Needed: 160,000 retainers a year, four in each fuse switch. Each keeps a plastic link from sliding off a moulded trunnion; the trunnion itself carries the link's load.

Measured along the axis from the trunnion's end face:
- The trunnion is 6.85 mm across, with a central bore of 3.96 mm that is at least 3.9 mm deep.
- The link's eye has a 7 mm bore. Around it is a recess at least 9 mm across, whose floor lies 0.1 mm below the end face.
- The link's outer face is 0.8 mm above the end face. Nothing may stand out beyond it, because another device sits close by.
- The link must stay free to turn.

It is fitted once, from outside, without thread or glue, and is not removed in service. Dry indoor air.

A headed pin pressed into the bore does this in one piece. At 160,000 a year cold heading from C10C wire is the natural process, with little waste and a tough head; blackening protects it indoors.

The shank is 4 mm in a 3.96 mm bore, so at nominal size it grips by 0.04 mm. It is 3.8 mm long and stays clear of the bore's end, and a 0.4 mm chamfer starts it straight.

A plain shank does not hold surely: a moulded bore of this size varies by about 0.05 mm either way, and at 4.01 mm such a pin is loose by 0.01 mm. The shank therefore has a straight knurl, rolled to 4.2 mm over its crests, which still bites about 0.1 mm deep all round in that widest bore. It lies on the solid 1.4 mm between the chamfer and the head's hollow, which reaches 2 mm into the shank. Its grooves, 3.8 mm across at the bottom, take up about a third of the plastic that the crests push aside in a 3.96 mm bore. If all the rest went outward, the trunnion would widen by about 0.04 mm, or 0.07 mm in the tightest bore, and it has 0.15 mm of play in the link's eye.

The head is 8.2 mm across. That overlaps the 7 mm eye by 0.6 mm all round and leaves 0.4 mm to the recess wall. At 0.8 mm thick it ends flush with the link. It seats on the trunnion, 0.1 mm above the recess floor, so the link is not pinched. The head has a central hollow, 2.6 mm across.

The model, in build123d:

```python
"""Link pin. Its head keeps a link on its trunnion; all four pins of a switch are alike"""

from build123d import *

PIN_SHANK = 4
PIN_HEAD = 8.2
PIN_BORE = 2.6
PIN_GRIP = 3.8
PIN_TOP = 0.8
PIN_KNURL = 4.2  # over the crests
PIN_CRESTS = 30


def outline(points):
    """A face through corners (u, v), rounded corners (u, v, r) or arcs (through u, v, to u, v)."""
    with BuildSketch() as sketch:
        with BuildLine():
            if all(len(p) < 4 for p in points):
                FilletPolyline([p[:2] for p in points], radius=[sum(p[2:]) for p in points], close=True)
            else:
                for a, b in zip(points, points[1:] + points[:1]):
                    if len(b) == 4:
                        ThreePointArc(a[-2:], b[:2], b[2:])
                    elif a[-2:] != b:
                        Line(a[-2:], b)
        make_face()
    face = sketch.face()
    return face if face.normal_at().Z > 0 else -face


PIN = [(0, -PIN_GRIP), (PIN_KNURL / 2 - 0.4, -PIN_GRIP), (PIN_KNURL / 2, 0.4 - PIN_GRIP), (PIN_KNURL / 2, -2), (PIN_SHANK / 2, -2), (PIN_SHANK / 2, 0), (PIN_HEAD / 2, 0),
       (PIN_HEAD / 2, PIN_TOP - 0.2), (PIN_HEAD / 2 - 0.2, PIN_TOP), (PIN_BORE / 2 + 0.4, PIN_TOP), (PIN_BORE / 2, PIN_TOP - 0.4), (PIN_BORE / 2, -2), (0, -2)]

with BuildPart() as pin:
    revolve(Plane.XZ * outline(PIN), Axis.Z)
    # The knurl's grooves, 0.2 deep, run from the tip to the level of the hollow's floor
    with BuildSketch(Plane.XY.offset(-PIN_GRIP)):
        with PolarLocations(PIN_KNURL / 2, PIN_CRESTS, start_angle=180 / PIN_CRESTS):
            Rectangle(0.28, 0.28, rotation=45)
    extrude(amount=PIN_GRIP - 2, mode=Mode.SUBTRACT)

result = pin.part
```
